We set the end play of a pump's crankshaft by packing out its two bearing covers. Each cover has a flange 124 mm across and an 84.9 mm spigot, centred on the shaft. It is held to an equal face on the case by M8 screws; the face has eight threads equally spaced on a 106 mm circle.

A 0.25 mm fibre gasket lies under the flange as well. The gap left for your part differs from pump to pump, between 0.3 and 0.7 mm. Total end play must come out at 0.05 to 0.1 mm.

The fitter must be able to change the thickness without drawing the cover, with its shaft seal, off the shaft. The joint is oily inside and wet outside; an O-ring round the spigot seals it in the bore of the case. Plan for 4,000 joints a year.

Since the cover stays on the shaft, a full ring can't be changed. I make the shim as a half ring, which slides in from the side once the screws are out and the cover is eased back. Two halves leave a 2 mm gap between them. The gaps can stay open, because the O-ring on the spigot does the sealing.

The bore of 87 mm clears the spigot, and the outside of 123 mm stays within the flange. Four 9 mm holes clear the M8 screws, with 4 mm of metal outside them and 5 mm inside.

The material is 316 stainless strip, because the edge is exposed to water. One compound die pierces and blanks every thickness. The grades run from 0.3 to 0.7 mm in steps of 0.05 mm, which is the width of the end-play window. This one is the middle grade, 0.5 mm.

CAD program (FreeCAD, mm):

```python
"""Steel shim."""

import math

import FreeCAD as App
import Part
from FreeCAD import Vector

COVER_PCD = 106
SHIM_D = 123
SHIM_BORE = 87
SHIM_GAP = 2
SHIM_GRADES = (0.3, 0.35, 0.4, 0.45, 0.5, 0.55, 0.6, 0.65, 0.7)  # each side takes the steel shim that sets the end play, once the fibre has bedded in
STEEL_SHIM = SHIM_GRADES[len(SHIM_GRADES) // 2]
COVER_HOLE = 9
thickness = STEEL_SHIM

x = SHIM_GAP / 2
outer_r = SHIM_D / 2
inner_r = SHIM_BORE / 2
outer_y = math.sqrt(outer_r**2 - x**2)
inner_y = math.sqrt(inner_r**2 - x**2)

half = Part.Wire([
    Part.Arc(Vector(x, -outer_y, 0), Vector(outer_r, 0, 0), Vector(x, outer_y, 0)).toShape(),
    Part.LineSegment(Vector(x, outer_y, 0), Vector(x, inner_y, 0)).toShape(),
    Part.Arc(Vector(x, inner_y, 0), Vector(inner_r, 0, 0), Vector(x, -inner_y, 0)).toShape(),
    Part.LineSegment(Vector(x, -inner_y, 0), Vector(x, -outer_y, 0)).toShape(),
])

shim = Part.Face(half).extrude(Vector(0, 0, thickness))

for angle in (-67.5, -22.5, 22.5, 67.5):
    a = math.radians(angle)
    center = Vector(COVER_PCD / 2 * math.cos(a), COVER_PCD / 2 * math.sin(a), 0)
    shim = shim.cut(Part.makeCylinder(COVER_HOLE / 2, thickness, center))

result = shim
Part.show(result)
```
